This is the fixed half of a hand throttle for 6 bar air. Distances are from the shoulder at the bottom of its hole.

The hole is 12 H7 in aluminium, 21.5 mm deep, and opens into the live air chamber. A ring passage round the hole, centred at 14.5 mm, takes the air away. Nothing may leak past the outside.

The moving stem is 6.94 mm in diameter and leaves through the shoulder. Its O-ring travels between 2.5 and 10 mm and needs a 7 mm bore. When shut, a second O-ring, 8.7 mm outside with a 2 mm cord, must seal at 18 mm. A head of 9.4 mm follows it, from 19 to 20 mm. Between the two rings the stem has a 4 mm neck, from 7 to 16 mm when shut, and then a 7.5 mm collar up to 17 mm. The open valve should pass at least 30 mm2.

Expect oil mist, some water and frequent use. We need 4,000 a year.

Guide and seat must share one axis, so I turn both in one piece of C360 brass, in one chucking. Brass also runs well against a steel stem.

The guide is 7 mm in diameter and 12 mm long, so the stem's O-ring never leaves it. Then comes a 7.6 mm throat, which leaves 33 mm2 round the 4 mm neck. A cone of 30 degrees to the axis opens from it to 10 mm and forms the seat. The seat is sunk 2 mm below the rear end, and the 9.4 mm head enters it. When shut, the head's front edge all but touches the cone, which measures 9.42 mm there, but the O-ring is by then squeezed 0.3 mm and seals first. Four 4.5 mm ports at 14.5 mm feed the ring passage. At full lift the thick part of the stem reaches 14.5 mm and covers the lower half of each port, with only a 0.33 mm gap round the stem there. That leaves 4 x 8 = 32 mm2 of clear port; 4 mm ports would leave 4 x 6.3 = 25 mm2, 5 short of the 30 asked. The ports start at 12.25 mm, just beyond the guide.

The outside is 12.04 mm, toleranced so that every bush is tight in an H7 hole, because the press fit is the only seal there. A 1 mm taper leads it in. With the valve shut, air pushes the bush against its shoulder with 0.6 x 113 = 68 N.

CAD program (CadQuery, mm):

```python
"""Valve bush. z runs along its axis toward the air chamber; the shoulder of the hole is at z = -25.5."""

import math
import cadquery as cq

LEAD_IN, EDGE = 1, 0.5
STEM_D = 7
BUSH_D, BUSH_TIGHT, BUSH_FROM, GUIDE_TO, BUSH_TO = 12, 0.04, -25.5, -13.5, -4  # the press fit seals it
THROAT_D, SEAT_D, SEAT_TO, BUSH_PORT_D, BUSH_PORT_V = 7.6, 10, -6, 4.5, -11  # the seat is sunk to leave room behind the stem's head for the spring that shuts the valve
THROAT_FROM = GUIDE_TO + (THROAT_D - STEM_D) / 2 / math.tan(math.radians(30))
SEAT_V = SEAT_TO - (SEAT_D - THROAT_D) / 2 / math.tan(math.radians(30))

BUSH_OUTSIDE = [(BUSH_D - EDGE, BUSH_FROM), (BUSH_D + BUSH_TIGHT, BUSH_FROM + LEAD_IN), (BUSH_D + BUSH_TIGHT, BUSH_TO)]
BUSH_INSIDE = [(STEM_D, BUSH_FROM), (STEM_D, GUIDE_TO), (THROAT_D, THROAT_FROM), (THROAT_D, SEAT_V), (SEAT_D, SEAT_TO), (SEAT_D, BUSH_TO)]

bush = (
    cq.Workplane("XZ")
    .polyline([(d / 2, z) for d, z in BUSH_OUTSIDE + BUSH_INSIDE[::-1]])
    .close()
    .revolve(360, (0, 0, 0), (0, 1, 0))
)
for plane in ("YZ", "XZ"):  # at full lift the stem covers the lower half of each port
    port = cq.Workplane(plane, origin=(0, 0, BUSH_PORT_V)).circle(BUSH_PORT_D / 2).extrude(BUSH_D, both=True)
    bush = bush.cut(port)

result = bush
```
